- **Job:** carries burning charcoal in a round steel basin, lets air up and ash down.
- **Datum:** the basin's axis and the ledge on which the grate lies loose.
- **Ledge:** flat from radius 75 to 83 mm; open inside radius 71 mm.
- **Wall above the ledge:** radius 87 mm, with a 4 mm bend at its foot.
- **Way in:** from above, between two straps 172 mm apart.
- **Fuel:** 15 N of briquettes, in pieces of 25 mm and more.
- **Air:** at least 4,000 mm² open.
- **Heat:** about 650 °C, with daily heating and cooling; it must not sag.
- **Number:** 1,000 a year.

Grey cast iron suits this: the load is only 15 N, so a 10 mm plate should not sag at 650 °C. The iron slowly scales and grows at that heat, so its life is to be tested; lying loose, it is easy to replace.

The disc is 164 mm across, so it drops between the straps with 4 mm a side. It lies on 7 mm of flat ledge all round. Pushed right against the wall, its far edge would still be at radius 77 mm, on the ledge.

There are nineteen round holes: one in the middle, then rings of six and twelve. At 20 mm they hold back 25 mm fuel and give 6,000 mm² of air. With the grate centred, all of them lie within the ledge's opening, so none is covered.

It is sand-cast, parted at the underside. Edge and holes have 3° of draft, so the holes mould themselves without cores or drilling. The thinnest web is 8 mm, on a 10 mm plate, which the iron fills easily.

CAD program (OpenSCAD, mm):

```openscad
// Grate.

$fn = 96;

GRATE_D = 164;
GRATE_T = 10;
GRATE_HOLE = 20;
GRATE_PITCH = 29;
GRATE_DRAFT = 3;
GRATE_RINGS = [6, 12];  // holes in each ring round the middle one

eps = 0.01;

// hole that widens upwards by the draft
module grate_hole() {
    slope = tan(GRATE_DRAFT);
    translate([0, 0, -eps])
        cylinder(
            h = GRATE_T + 2 * eps,
            r1 = GRATE_HOLE / 2 - eps * slope,
            r2 = GRATE_HOLE / 2 + (GRATE_T + eps) * slope
        );
}

module grate() {
    difference() {
        cylinder(
            h = GRATE_T,
            r1 = GRATE_D / 2,
            r2 = GRATE_D / 2 - GRATE_T * tan(GRATE_DRAFT),
            $fn = 240
        );
        grate_hole();
        for (k = [1 : len(GRATE_RINGS)]) {
            holes = GRATE_RINGS[k - 1];
            for (i = [0 : holes - 1])
                rotate([0, 0, i * 360 / holes])
                    translate([k * GRATE_PITCH, 0, 0])
                        grate_hole();
        }
    }
}

grate();
```
